A piezo stick-slip motor moves a slide by rubbing a hard disc along a strip. This part holds stack and disc. Origin: middle of its fixed end, on the seat; x along travel, z up, in mm.

- Two M2 screws from below, at (3, ±2.8).
- Stack: 5 long, 3 wide, 2 high, lying along x at y 3.6. It moves about 3 µm, may only be loaded lengthwise, and must stay squeezed with about 45 N.
- Disc: 2 across, 1 high, centred at (22.7, 3.6). The strip's underside is at z 3.2, and the disc must follow its small errors in height.
- A leaf spring, 5.2 wide, bears from below at z 0 on this part's fixed end, up to x 7, and pushes up under the disc with 23 N. In between, a screw under it bows it up to z 0.24. It must touch nothing else of this part beyond x 7, and must not rub as the disc strokes.
- Friction at the disc: 7 N.
- Room: x −1.5 to 25, 13 wide, 3.1 high.
- High vacuum; 240 a year.

Every motion here is microns, so bending metal replaces joints. I mill the frame in one piece from phosphor bronze, a good spring metal, 24.5 × 11 × 2.7 mm. In plan, inside corners of 0.8 mm radius suit a small cutter.

Behind the screwed root, a neck 0.6 mm thick and 11 wide lets the free end rise to the strip but stays stiff along the travel. The stack's gap is 4.98 mm for a 5 mm stack. The frame is pulled open for bonding and squeezes the stack when let go. Two ledges carry its ends, clear of the leaf. Two beams, 0.8 mm thick, guide the block that it pushes.

The leaf's force goes straight up through a blade under the disc, 0.3 mm thick and 1.4 high. The blade bends with the stroke, so its foot stands still. Its 2 mm wide foot sees 23 / (0.3 × 2) = 38 MPa. The rest of the free end is relieved by 0.4 mm.

The model, in FreeCAD:

```python
"""Drive frame. A root, a neck that lets the pad follow the rail, and a block on two beams that the piezo pushes. The block stands on a blade."""

import FreeCAD as App
import Part
from FreeCAD import Vector

LEAD_IN = 0.3
EDGE = 0.3
CENTRE_RAIL_Z = 5.2
POCKET_Z = 2.1
FRAME_L = 24.5
FRAME_W = 11
FRAME_T = 2.7
FRAME_R = 0.8
FRAME_HOLES = [(3, -2.8), (3, 2.8)]
FRAME_RELIEF = 0.4  # beyond its root the frame floats, but for the blade's foot
BLADE_T, BLADE_H, BLADE_FOOT_W, SLIT_W = 0.3, 1.4, 2, 0.4  # the full stroke asks 2 N of the foot, which holds 5.8 (3.5 if greasy), and 60 MPa of the blade
NECK_X, NECK_Z, NECK_T, NECK_ROOT_R = (7, 13.5), 0.9, 0.6, 0.5  # the full stroke builds 22 N at a stuck pad, which slips at 7
ABUTMENT_X, SPINE_Y, BLOCK_Y, BEAM_T = 16, -3, 1.6, 0.8
PIEZO_L = 5
PIEZO_H = 2
PIEZO_Z, LEDGE_W = FRAME_T - PIEZO_H, 0.5  # the stack's idle ends lie on two ledges, which also keep the leaf 0.3 off it
PIEZO_GRIP = 0.02  # for bonding, 45 N at the disc's empty seat pull the gap open by 0.08, which leaves 0.03 for epoxy at each end; once let go, the frame squeezes the stack with those 45 N
BLOCK_X = ABUTMENT_X + PIEZO_L - PIEZO_GRIP
TRACK_Y = 3.6  # middle line of stack, disc and strip
STRIP_T = 0.25
REBATE_Z = CENTRE_RAIL_Z + 0.35
PAD_H = 1
PAD_SEAT_D = 2.05
PAD_X, PAD_SEAT_DEPTH = (BLOCK_X + FRAME_L) / 2, POCKET_Z + FRAME_T + PAD_H + STRIP_T - REBATE_Z


def span(xs, ys, zs, r=0, along=Vector(0, 0, 1)):
    """A box between two x, two y and two z, its edges along one axis rounded by r."""
    box = Part.makeBox(xs[1] - xs[0], ys[1] - ys[0], zs[1] - zs[0], Vector(xs[0], ys[0], zs[0]))
    if r:
        edges = [e for e in box.Edges if abs(e.tangentAt(e.FirstParameter).dot(along)) > 0.9]
        box = box.makeFillet(r, edges)
    return box


def bore(x, y, d, depth):
    return Part.makeCylinder(d / 2, depth, Vector(x, y, FRAME_T - depth))


frame = span((0, FRAME_L), (-FRAME_W / 2, FRAME_W / 2), (0, FRAME_T), FRAME_R)
for window in (
    span((ABUTMENT_X, BLOCK_X), (SPINE_Y, BLOCK_Y), (0, FRAME_T), FRAME_R),
    span((ABUTMENT_X + LEDGE_W, BLOCK_X - LEDGE_W), (0, FRAME_W), (0, FRAME_T)),
    span((BLOCK_X + BEAM_T, FRAME_L - BEAM_T), (SPINE_Y, BLOCK_Y), (0, FRAME_T), FRAME_R),
    span((ABUTMENT_X, BLOCK_X), (SPINE_Y, FRAME_W), (PIEZO_Z, FRAME_T), FRAME_R),
):
    frame = frame.cut(window)
frame = frame.removeSplitter()

top = [e for e in frame.Edges if abs(e.CenterOfMass.z - FRAME_T) < 1e-5]
frame = frame.makeChamfer(LEAD_IN, [
    e for e in top
    if ABUTMENT_X - EDGE < e.CenterOfMass.x < BLOCK_X + EDGE and SPINE_Y - EDGE < e.CenterOfMass.y < TRACK_Y
])

for zs in ((NECK_Z + NECK_T, 2 * FRAME_T), (-FRAME_T, NECK_Z)):
    frame = frame.cut(span(NECK_X, (-FRAME_W, FRAME_W), zs, NECK_ROOT_R, Vector(0, 1, 0)))

relief = span((NECK_X[0], 2 * FRAME_L), (-FRAME_W, FRAME_W), (0, FRAME_RELIEF))
foot = span(
    (PAD_X - BLADE_T / 2, PAD_X + BLADE_T / 2),
    (TRACK_Y - BLADE_FOOT_W / 2, TRACK_Y + BLADE_FOOT_W / 2),
    (0, FRAME_RELIEF),
)
frame = frame.cut(relief.cut(foot))

for side in (-1, 1):
    x = PAD_X + side * (BLADE_T + SLIT_W) / 2
    frame = frame.cut(span((x - SLIT_W / 2, x + SLIT_W / 2), (0, 2 * TRACK_Y), (0, BLADE_H)))

for x, y in FRAME_HOLES:
    frame = frame.cut(bore(x, y, 2, FRAME_T))
frame = frame.cut(bore(PAD_X, TRACK_Y, PAD_SEAT_D, PAD_SEAT_DEPTH))

result = frame.removeSplitter()
Part.show(result)
```
